Each drive wheel of a small cleaning robot has its own motor and a four-stage gear train. This is the first gear, on the motor shaft. Distances along the shaft are from the motor's face.

- Shaft: 2.0 mm, knurled, ending at 6.5 mm.
- Mating wheel: acetal, 38 teeth, module 0.5, 20 degrees, profile shift -0.3, at 12.5 mm centres. Its teeth lie from 3.3 to 6.3 mm.
- First-stage ratio: 38:12.
- The gear case's inner wall is at 2.0 mm.
- About 5,000 rpm, in both directions; up to 10 mN·m at the shaft. Greased, indoors, and quiet.
- Two per robot, 200,000 a year.

The ratio and centre distance fix 12 teeth at module 0.5. So few teeth would be undercut, and (17 - 12) / 17 = 0.29 of profile shift avoids that. I use +0.3, which pairs with the wheel's -0.3 and keeps the centres at 12.5 mm.

The load is small: 10 mN·m at a 3 mm pitch radius is 3.3 N. Over 3 mm of face that gives 3.3 / (3 x 0.5 x 0.35) = 6 MPa at the root, so plastic is enough. Moulded PA6 runs quietly against acetal and needs no tooth cutting.

The pinion is 4 mm long. It covers the wheel's face at both ends and stays 0.5 mm off the case wall. The bore is 1.96 mm, a light press in which the knurl bites, with a lead-in at one end. About 1.5 mm of wall remains under the teeth.

The model, in FreeCAD:

```python
"""Wheel pinion. z = 0 is at the shaft's end, 6.5 mm from the motor's face, and z points toward the motor."""

import math
import FreeCAD as App
import Part
from FreeCAD import Vector

BACKLASH = 0.07
WHEEL_STAGES = [(12, 38, 0.5, 0.3), (14, 38, 0.5, 0.3), (14, 38, 0.5, 0.3), (12, 30, 0.8, 0.3)]  # 58:1
TOPPING = {9: 0.15}  # modules taken off the tips of nine-tooth pinions, which leaves lands of a quarter module
PINION_L = 4.0
WHEEL_MOTOR = dict(d=24.4, length=30.8, nose=6.4, shaft=2.0, screw=3.0, screws=17.0)  # size 370 motor face


def polar(r, angle):
    return Vector(r * math.cos(math.radians(angle)), r * math.sin(math.radians(angle)), 0)


def seat(d, mouth, end, lead=0.3):
    """Straight bore with a lead-in."""
    start = Vector(0, 0, mouth)
    direction = Vector(0, 0, end - mouth)
    bore = Part.makeCylinder(d / 2, abs(end - mouth), start, direction)
    cone = Part.makeCone(d / 2 + 0.3, d / 2 + 0.3 - 1.2 * 0.3, 1.2 * lead, start, direction)
    return bore.fuse(cone)


def tip_radius(count, module, shift):
    return module * (count / 2 + 1 + shift - TOPPING.get(count, 0))


def teeth(count, module, shift, phase):
    """Outline of a 20 degree involute spur gear, with a tooth at the angle phase."""
    pressure = math.radians(20)
    pitch = module * count / 2
    base, tip, root = pitch * math.cos(pressure), tip_radius(count, module, shift), pitch - module * (1.25 - shift)
    involute = lambda angle: math.tan(angle) - angle
    half = lambda r: math.degrees((math.pi / 2 + 2 * shift * math.tan(pressure) - BACKLASH / module) / count + involute(pressure) - involute(math.acos(base / max(r, base))))
    start = base if base > root + 0.1 else root
    radii = [start, (start + tip) / 2, tip]
    edges = []
    for k in range(count):
        angle = phase + 360 * k / count
        rising, falling = [polar(r, angle - half(r)) for r in radii], [polar(r, angle + half(r)) for r in radii[::-1]]
        gap = [falling[-1], polar(root, angle + half(root)), polar(root, angle + 360 / count - half(root)), polar(start, angle + 360 / count - half(start))]
        edges += [Part.Arc(*rising).toShape(), Part.LineSegment(rising[-1], falling[0]).toShape(), Part.Arc(*falling).toShape()]
        edges += [Part.LineSegment(a, b).toShape() for a, b in zip(gap, gap[1:]) if a.distanceToPoint(b) > 1e-6]
    return Part.Face(Part.Wire(edges))


def pinion_teeth(stage):
    return teeth(stage[0], stage[2], stage[3], 180)


stage = WHEEL_STAGES[0]
hole = WHEEL_MOTOR["shaft"] - 0.04

gear = pinion_teeth(stage).extrude(Vector(0, 0, PINION_L))
gear = gear.cut(seat(hole, PINION_L, 0))

result = gear
Part.show(result)
```
